A robot's left hand is built on a 3 mm metal plate, and this part covers the motors on its palm side. Distances s run from the wrist flange's top toward the fingers, y across the hand with the thumb at −y, and depth from the plate's palm face. The flange ends at s = 16. The thumb's motor lies at s = 24 to 36, y = −30 to 4, and is 15 mm deep; the thumb's root swings out beside it between s = 21 and 39. Another motor, 12 mm deep, lies at y = −34 to −19 from s = 56 on. Thread-forming 2.2 mm screws come through the plate from the back at (y, s) = (−36.5, 49), (−39.4, 79), (40.3, 39) and (46, 82), and reach 6.5 mm past it. The fingers close over the front edge and press objects on the cover with about 15 N each. A load of up to 10 kg, or 98 N, can rest on the middle of the palm, near y = 4, s = 70. The hand may be 100 mm wide and the cover 20 mm deep. 100 a year.

Fifteen millimetres of motor under a cover of at most 20 leaves little for the wall. A 1.5 mm shell, 18 mm deep at most, would clear the thumb's motor and keep the hand slim. But it would be too weak for the load of 10 kg. Between the thumb's opening and the finger end, only a strip 40 mm wide runs right across. Held at posts 80 mm apart, it would sag by 98 × 80³ / (192 × 1,700 × 11.25) = 14 mm, where the motors leave 1.5 to 4.5 mm, and its stress of 65 MPa is more than PA12 bears. So the palm's face is 3.5 mm thick. It grows outward, which makes the cover 20 mm deep and leaves the motors their room; the sag falls to 98 × 80³ / (192 × 1,700 × 142.9) = 1.1 mm and the stress to 12 MPa. The sides thin to 1.5 mm at the plate.

It is sintered in PA12 and painted matt black. The shape is free on all sides, and no mould is needed for 100 pieces.

The wrist end is closed, 0.3 mm from the flange. The finger end is open and slopes back, from s = 89 at the plate to about 82 at the palm's surface, so that the closing fingers have room. On the thumb's side an opening runs from s = 19.5 to 42 and in to y = −8, which clears the thumb's root by 1.5 mm or more.

Four posts, 5.6 mm thick, grow from the wall to the plate. Their 1.7 mm pilot holes are 7.5 mm deep, 1 mm more than the screws reach, and no screw shows in the palm.

CAD program (CadQuery, mm):

```python
"""Left palm. The flange's top is z = 0, and s runs along -z; the plate's palm face is x = -4, and depth runs along -x."""

import math
import cadquery as cq

PILOT = {2.2: 1.7, 2.9: 2.3}  # for thread-forming screws in nylon
HAND = [(16.3, -24, 27, -19, 19), (30, -37, 43, -22, 23), (55, -43, 51, -22, 25), (85, -43, 51, -21, 23), (102, -43, 50, -19, 20)]  # s, y from and to, x from and to
PALM_X = (-4, -1)
HAND_WALL = 1.5
PALM_WALL = 3.5  # the palm's face, which bears the load
THUMB_ROOT = (-23, 30)
HAND_SPOTS = [(-36.5, 49), (-39.4, 79), (40.3, 39), (46, 82)]  # (y, s) of the cover screws
FAR = 250


def section(s, y0, y1, x0, x1, n=4.5):
    """The outline across the hand at s: y0 to y1 wide at the middle of the plate, x0 to x1 deep. n: 2 an ellipse, 3 full, 6 nearly square."""
    mid = sum(PALM_X) / 2
    y, half, edges = (y0 + y1) / 2, (y1 - y0) / 2, []
    for high in (x1 - mid, x0 - mid):
        turns = [k * math.pi / 400 for k in range(401)]
        rise = [abs(math.sin(t)) ** (2 / n) if 0 < k < 400 else 0 for k, t in enumerate(turns)]
        fine = [cq.Vector(mid + high * r, y + half * math.copysign(abs(math.cos(t)) ** (2 / n), math.cos(t)), -s) for t, r in zip(turns, rise)]
        run = [0]
        for a, b in zip(fine, fine[1:]):
            run.append(run[-1] + (b - a).Length)
        points = [fine[0]]
        for k in range(1, 12):
            d = run[-1] * k / 12
            i = next(j for j in range(400) if run[j + 1] > d)
            points.append(fine[i] + (fine[i + 1] - fine[i]) * ((d - run[i]) / (run[i + 1] - run[i])))
        points.append(fine[-1])
        ways = [cq.Vector(way * high, 0, 0).normalized() * (run[-1] / 12) for way in (1, -1)]
        edges.append(cq.Edge.makeSpline(points, tangents=ways, parameters=list(range(13)), scale=False))
    return cq.Wire.assembleEdges(edges)


def even(rows, count=12):
    """Rows at even steps, on curves that pass through the given ones and never overshoot them."""
    steps = [math.hypot(b[0] - a[0], max(abs(v - u) for u, v in zip(a[1:], b[1:]))) for a, b in zip(rows, rows[1:])]
    rates = [[(v - u) / h for u, v in zip(a, b)] for a, b, h in zip(rows, rows[1:], steps)]
    slopes = [rates[0], *([2 * p * q / (p + q) if p * q > 0 else 0 for p, q in zip(a, b)] for a, b in zip(rates, rates[1:])), rates[-1]]
    out = []
    for i in range(count):
        s, k = i * sum(steps) / (count - 1), 0
        while k < len(steps) - 1 and s > steps[k]:
            s, k = s - steps[k], k + 1
        t, h = s / steps[k], steps[k]
        out.append([(1 + 2 * t) * (1 - t) ** 2 * a + t * (1 - t) ** 2 * h * p + t * t * (3 - 2 * t) * b + t * t * (t - 1) * h * q for a, b, p, q in zip(rows[k], rows[k + 1], slopes[k], slopes[k + 1])])
    return out


def hand(wall=0, proud=0):
    """The smooth hand. With wall: the room inside, which runs past the open end. proud: how far the palm's face grows outward."""
    rows = [(s, y0, y1, x0 - proud, x1) for s, y0, y1, x0, x1 in HAND]
    if wall:
        inner = []
        for k, row in enumerate(rows):
            a, b = rows[max(k - 1, 0)], rows[min(k + 1, len(rows) - 1)]
            slopes = [(b[i] - a[i]) / (b[0] - a[0]) for i in range(5)]
            inner.append((row[0], *(row[i] + wall * math.hypot(1, slopes[i]) * (1 if i % 2 else -1) for i in range(1, 5))))
        inner[0] = (inner[0][0] + HAND_WALL, *inner[0][1:])
        inner[-1] = (inner[-1][0] + 1, *inner[-1][1:])
        rows = inner
    return cq.Workplane(obj=cq.Solid.makeLoft([section(*r) for r in even(rows)]))


def on_palm(spots):
    return [(y, -s) for y, s in spots]


def make_left_palm():
    """Cut back at the front for the closing fingers, and at the side for the thumb."""
    y, s = THUMB_ROOT
    front = (
        cq.Workplane("XZ")
        .polyline([(PALM_X[0], 0), (PALM_X[0], -89), (-30, -79), (-30, 0)])
        .close()
        .extrude(FAR, both=True)
    )
    thumb = (
        cq.Workplane("XY")
        .box(FAR, FAR + y + 15, 22.5, centered=False)
        .edges("|X")
        .fillet(3)
        .translate((-FAR, -FAR, -s - 12))
    )
    posts = (
        cq.Workplane("YZ", origin=(PALM_X[0], 0, 0))
        .pushPoints(on_palm(HAND_SPOTS))
        .circle(2.8)
        .extrude(-FAR)
        .intersect(hand(HAND_WALL / 2))
    )
    pilots = (
        cq.Workplane("YZ")
        .pushPoints(on_palm(HAND_SPOTS))
        .circle(PILOT[2.2] / 2)
        .extrude(PALM_X[0] - 7.5)
    )
    return (
        hand(proud=PALM_WALL - HAND_WALL)
        .cut(hand(HAND_WALL))
        .intersect(front)
        .cut(thumb)
        .union(posts)
        .cut(pilots)
    )


result = make_left_palm()
```
